Please draw the spacer that keeps a bolt from crushing a hollow post.

The post is a rectangular steel tube, 40 x 60 with a 3 mm wall, and one of a pair that guides the lifting head of a bin filler. Three M8 bolts go through each post across its 40 mm width and clamp a steel bracket to it. The bolts are tightened to about 16 kN and must stay tight while the head travels up and down all day. Holes in the post will be cut to suit your part, which stays in the post for good. The bracket must lie flat on the post's face, so nothing may stand proud. One machine takes six, so we need 180 a year.

Without a sleeve, 16 kN would bow the post's 3 mm walls inward and the bolt would never stay tight. So a short tube has to carry the clamping force straight through.

I choose 14 x 2.5 tube in S235. Its 9 mm bore is the normal clearance for M8, so it needs no drilling. The ring has 90 mm² of section, and 16 kN puts 177 MPa on it, under the yield of 235. A 13 x 2 tube has the same bore but only 69 mm², and would stand at 231 MPa with nothing in hand.

It is sawn square to 40 mm, the post's width, and welded in at both ends. The welds are dressed flush for the bracket.

CAD program (FreeCAD, mm):

```python
"""Post sleeve."""

import FreeCAD as App
import Part
from FreeCAD import Vector

X = Vector(1, 0, 0)
TUBE = 40
SLEEVE = {8: 14, 10: 16}  # welded into a tube, round a bolt of that size
WALL = 2.5

outside = Part.makeCylinder(SLEEVE[8] / 2, TUBE, Vector(0, 0, 0), X)
bore = Part.makeCylinder(SLEEVE[8] / 2 - WALL, TUBE, Vector(0, 0, 0), X)

result = outside.cut(bore)
Part.show(result)
```
